On the side of a spray gun, a screwed spindle sets the width of the fan. This bush holds the spindle in the body, and seals it against air at up to 12 bar.

Zero is the face of the body's boss; depths are inwards.
- Body: M12x1 thread to 11.5 mm, then an 11 mm bore.
- Spindle: M8x0.75 thread on its outer part, whose inner end lies 1.4 mm deep when open; then a plain 5.95 mm shank. It travels 2.25 mm inwards to shut.
- O-ring 4.5x1 in a groove in the shank, 4.5 mm in diameter at its root, centred 7.7 mm deep when open. It goes in from outside, through the bush.
- A 9 mm clip on the shank stops the spindle when open, at 11 mm depth.
- A knob covers the outside: stay within 16.3 mm diameter and 7.2 mm of height.

It is fitted once, with thread sealant. 20,000 a year.

The bush is all threads and bores round one axis, so it is turned from brass C360, which cuts cleanly and does not rust. A hexagon 14 mm across and 3 mm high takes the spanner and fits under the knob.

Inside, the M8x0.75 thread runs from the outer end, 7 mm above zero, to 4.8 mm depth. From about 7 mm to the inner end the bore is reamed to 6 mm for the seal. There the 1 mm cord has 0.75 mm of room, a squeeze of a quarter. The ring's centre moves from 7.7 to 9.95 mm, so it stays in the reamed bore at both ends.

On the way in, the ring is 6.5 mm across and clears the thread's 7.2 mm core. A cone, its wall at 20 degrees to the axis, then closes it gently into the bore.

The bush ends at 11 mm, where its face meets the clip and stops the spindle from coming out.

CAD program (FreeCAD, mm):

```python
"""Fan bush."""

import FreeCAD as App
import Part
from FreeCAD import Vector
from math import cos, radians, sin, tan

M12 = (12, 1)
M8 = (8, 0.75)
RELIEF = 1.5  # width of a thread relief
POINT = 0.3  # height of a 118 degree drill point over its diameter
FAN_GUIDE = 6
FAN_THREAD = 10
FAN_TAPPED = -4.8
SEAL_LEAD = (0.7, 20)  # the cone that leads the ring into the reamed bore: its mouth's diameter over the bore's, and its wall's angle to the axis
FAN_BUSH = (14, 3, 7, -11)


def turned(*corners):
    """A solid of revolution about z through corners (diameter, z)."""
    points = [Vector(d / 2, 0, z) for d, z in corners]
    profile = Part.Face(Part.makePolygon(points + points[:1]))
    return profile.revolve(Vector(0, 0, 0), Vector(0, 0, 1), 360)


def stud(thread, length):
    """Corners of a threaded end from its tip at z = -length up to a shoulder at z = 0: chamfer, thread, relief."""
    d, pitch = thread
    root = round(d - 1.4 * pitch, 1)
    return [(root, -length), (d, -length + (d - root) / 2), (d, -RELIEF), (root, -RELIEF), (root, 0)]


def hexagon(across, z0, z1):
    """A hexagon with chamfered corners."""
    corners = across / cos(radians(30))
    bevel = (corners - across) / 2 * tan(radians(30))
    points = [
        Vector(corners / 2 * cos(radians(a)), corners / 2 * sin(radians(a)), z0)
        for a in range(0, 360, 60)
    ]
    prism = Part.Face(Part.makePolygon(points + points[:1])).extrude(Vector(0, 0, z1 - z0))
    return prism.common(
        turned((0, z0), (corners + 0.2, z0), (corners + 0.2, z1 - bevel - 0.06), (across - 0.1, z1), (0, z1))
    )


def tap_drill(size, tapped):
    """Diameter and end of the hole for a thread that ends at z = tapped."""
    return round(size[0] - size[1], 1), tapped - 1.5 * size[1]


def seal_lead(size, tapped, guide):
    """Corners of the cone from the point of the tap's drill down into the reamed bore."""
    (core, step), (wider, angle) = tap_drill(size, tapped), SEAL_LEAD
    mouth = step - POINT * (core - guide - wider)
    return [(guide + wider, mouth), (guide, mouth - wider / 2 / tan(radians(angle)))]


outer = M12
length = FAN_THREAD
inner = M8
tapped = FAN_TAPPED
guide = FAN_GUIDE

across, high, top, end = FAN_BUSH
core, step = tap_drill(inner, tapped)
corners = stud(outer, length)

body = hexagon(across, 0, high)
body = body.fuse(turned((0, end), (corners[0][0], end), *corners, (0, 0)))
body = body.fuse(turned((0, high), (11, high), (11, top - 0.4), (10.2, top), (0, top)))
bore = turned(
    (0, end),
    (guide, end),
    *seal_lead(inner, tapped, guide)[::-1],
    (core, step),
    (core, tapped),
    (inner[0], tapped),
    (inner[0], top),
    (0, top),
)

result = body.cut(bore).removeSplitter()
Part.show(result)
```
